The engine hood of a mobile lift has a thin plastic rear cover, which must be held and backed up between two steel walls.

- The walls' inner faces are 596 apart.
- The cover lies on the part and is 3 mm thick. Two M6 screws hold it, 270 each side of the middle, and reach 9 mm into the part.
- Someone may lean on the cover: 500 N at mid-span, with no lasting bend and less than 2 mm of give.
- The cover comes off for service, so the threads are used again and again.
- Heat from the engine bay, rain from outside.
- Three in each machine, 120 a year.

This is a beam between two walls that also has to hold threads. Folded sheet would be lighter, but it would need weld nuts for the screws. A solid strip of S355, 30 × 15 and 596 long, has enough depth for M6 threads cut straight into it, and it is welded to the walls at its ends.

With 500 N in the middle and the ends taken as free to turn, the moment is 500 × 596 / 4 = 74.5 N m. On 30 × 15²/6 mm³ that is 66 MPa, and the bar gives 1.2 mm. The two holes lie 28 mm from the ends, where there is little bending.

The blank is a plain rectangle, so it nests between larger parts on the laser. It is painted with the frame, with the threads masked.

CAD program (CadQuery, mm):

```python
"""Hood bar."""

import cadquery as cq

WALL_Y = 298
BAR_SCREW_Y = 270

result = (
    cq.Workplane("XY")
    .box(30, 2 * WALL_Y, 15)
    .pushPoints([(0, -BAR_SCREW_Y), (0, BAR_SCREW_Y)])
    .circle(6 / 2)
    .cutThruAll()
)
```
